- Front wall of a breaker's steel tank, through which the tank hangs on its lifting carriage.
- Datum: x from the centre line, y rearward from the wall's front face, z from the floor, lowered.
- Tank sides end in 3 mm lips, 376 mm apart. Tank height: z 160 to 650.
- Two carriage plates join the front at x ±143 to 149, z 172 to 638; a beam joins between them at z 181 to 191. Load: 2.5 kN acting at y 224, or 560 N m.
- The lid's gasket rests on top as far as y 30; one M6 lid screw at x 0, y 17, goes into a weld nut under the sheet.
- A tray's front wall meets the underside at y 61.
- A drive link, 9.5 mm thick, passes at x 80, z 303, sloping 19°. Its 27 mm eye must go through at assembly.
- A hand with a wrench must reach M12 bolt heads at x 0 and ±120.6, y 151, z 550. A removable cover takes M6 screws at x ±128, z 480 and 570.
- 150 a year, indoors.

This wall carries the tank as well as closing it, so it is 4.76 mm mild steel S235, laser-cut, folded, welded in and powder-coated. The carriage plates are welded to it over 466 mm each. Even if only the ends of those welds worked, 560 N m would pull with just 1.2 kN there.

The top edge folds back 30 mm and supports the gasket as far as its inner edge. The bottom edge folds back 69 mm and overlaps the tray's front wall by 8 mm, so no gap is left. Both folds also stiffen the wall.

The access opening is 236 × 120 mm, with most of its height below the bolt heads, where hand and wrench work. The outer bolts are reached slightly aslant. The cover's M6 threads are cut straight into the sheet, which gives nearly five turns.

The link's slot is 16 × 38 mm: 3 mm clear on either side of the link, and tall enough for the sloping eye.

CAD program (build123d, mm):

```python
"""Tank front, built lying on XY: x is from the centre line, y is the height from the floor, and z points forward from the wall's front face, so the folds run toward -z."""

from math import atan2, cos, degrees, dist, radians, sin, tan
from build123d import *

def polar(radius, angle, centre=(0, 0)):
    return centre[0] + radius * cos(radians(angle)), centre[1] + radius * sin(radians(angle))


def heading(a, b):
    return degrees(atan2(b[1] - a[1], b[0] - a[0]))


def grid(xs, ys):
    return [(x, y) for x in xs for y in ys]


def both(half, middle=0):
    return middle - half, middle + half


T5 = 4.76
SEAM_GAP = 0.15  # between the legs of a folded corner
CLEAR = {4: 4.5, 5: 5.5, 6: 6.6, 8: 9, 10: 11, 12: 13}  # holes for screws, ISO 273 medium, but fine for M12
TANK_X, TANK_Y, TANK_Z = 212, (136, 562), (160, 650)
TANK_LIP = 24
OPENING_X = TANK_X - TANK_LIP
LID_SCREW_YS = (153, 300, 547)
TRAY_Y = (197, 541)
ACCESS_X = 118
ACCESS_Z = (465, 585)
ACCESS_SCREWS = grid(both(128), (480, 570))
JACK = (315, 184)
MAIN = (-138, 431)
LINK_X = 80
MAIN_PIN = polar(34, 266)
JACK_PIN = polar(55, 63)  # the drive link's rear pin, from the shaft at JACK
LINK_ENDS = [(MAIN[0] + MAIN_PIN[0], MAIN[1] + MAIN_PIN[1]), (JACK[0] + JACK_PIN[0], JACK[1] + JACK_PIN[1])]
LINK_ANGLE = heading(*LINK_ENDS)
SIDES = (-1, 1)
CUT, FAR = Mode.SUBTRACT, 1200


def outline(points):
    """A face through corners (x, y), or (x, y, radius) where they are rounded."""
    if sum(a[0] * b[1] - b[0] * a[1] for a, b in zip(points, [*points[1:], points[0]])) < 0:
        points = points[::-1]
    face = Face(Wire.make_polygon([p[:2] for p in points]))
    for p in points:
        if len(p) > 2 and p[2]:
            face = face.fillet_2d(p[2], [face.vertices().sort_by_distance((p[0], p[1], 0))[0]])
    return face


def rect(x0, x1, y0, y1, radius=0):
    return [(x0, y0, radius), (x1, y0, radius), (x1, y1, radius), (x0, y1, radius)]


def prism(shape, z0, z1, mode=Mode.ADD, plane=Plane.XY):
    """Extrudes corners or a face from z0 to z1 along the plane's normal."""
    face = outline(shape) if isinstance(shape, list) else shape
    extrude(plane.offset(z0) * face, amount=z1 - z0, dir=plane.z_dir, mode=mode)


def window(shape, plane=Plane.XY):
    prism(shape, -FAR, FAR, CUT, plane)


def bosses(places, d, z0, z1, mode=Mode.ADD, plane=Plane.XY):
    with Locations(*[plane.location * Pos(x, y, (z0 + z1) / 2) for x, y in places]):
        Cylinder(d / 2, abs(z1 - z0), mode=mode)


def holes(places, d, z0=-FAR, z1=FAR, plane=Plane.XY):
    bosses(places, d, z0, z1, CUT, plane)


def flange(a, b, t, height, radius, way=1, past=(0, 0)):
    """A square bend and its leg on the edge from a to b, the sheet lying to the left. The leg may run past the bend's ends."""
    along, length, outer = (Vector(*b) - Vector(*a)).normalized(), dist(a, b), radius + t
    plane = Plane(a, x_dir=(along.Y, -along.X, 0), z_dir=-along)
    ring = [[polar(r, way * angle, (0, way * outer)) for angle in (-90, -45, 0)] for r in (outer, radius)]
    bend = Wire([Edge.make_three_point_arc(*ring[0]), Edge.make_line(ring[0][2], ring[1][2]),
                 Edge.make_three_point_arc(*ring[1][::-1]), Edge.make_line(ring[1][0], ring[0][0])])
    prism(Face(bend), -length, 0, plane=plane)
    prism(rect(radius, outer, way * outer, way * height), -length - past[1], past[0], plane=plane)


def folded(corners, t, heights, radius=None, way=1, lapped=False):
    """A sheet by its outside corners, anticlockwise, with a flange of the given height on each edge (0: none).
    Its outer face is z = 0. Neighbouring legs meet for welding, corner to corner or lapped."""
    # The corner reliefs are drawn open, without the weld that fills them
    radius, n = radius or t, len(corners)
    points = [Vector(*c[:2]) for c in corners]
    ways = [(points[(k + 1) % n] - points[k]).normalized() for k in range(n)]
    back = [(radius + t) * bool(h) for h in heights]
    base = [tuple(points[k] + (ways[k] * back[k - 1] - ways[k - 1] * back[k]) / ways[k - 1].cross(ways[k]).Z)[:2] for k in range(n)]
    meet = [(radius * tan(radians(ways[k - 1].get_angle(ways[k])) / 2) - SEAM_GAP) * bool(heights[k - 1] and heights[k]) for k in range(n)]
    relief = [0.6 * (ways[k - 1].get_angle(ways[k]) < 89) for k in range(n)]
    prism(base, *sorted((0, way * t)))
    for k, height in enumerate(heights):
        if height:
            lap = (t + SEAM_GAP) * (lapped and k % 2 == 0)
            corners_here = (k, (k + 1) % n)
            a, b = (tuple(Vector(*base[c]) - ways[k] * s * relief[c])[:2] for c, s in zip(corners_here, SIDES))
            flange(a, b, t, height, radius, way, [meet[c] + relief[c] + lap for c in corners_here])


def link_z(y):
    return LINK_ENDS[0][1] + (y - LINK_ENDS[0][0]) * tan(radians(LINK_ANGLE))


def link_slot(y, half=8):
    """Where the drive link passes a wall."""
    return rect(*both(half, LINK_X), *both(19, round(link_z(y))), 3)


with BuildPart() as part:
    folded(rect(*both(OPENING_X), *TANK_Z), T5, [TRAY_Y[0] + 8 - TANK_Y[0], 0, 30, 0], way=-1)
    window(link_slot(TANK_Y[0]))
    window(rect(*both(ACCESS_X), *ACCESS_Z, 12))
    holes(ACCESS_SCREWS, 6)
    holes([(0, TANK_Y[0] - LID_SCREW_YS[0])], CLEAR[6], -TANK_Z[1], T5 - TANK_Z[1], Plane.XZ)

result = part.part
```
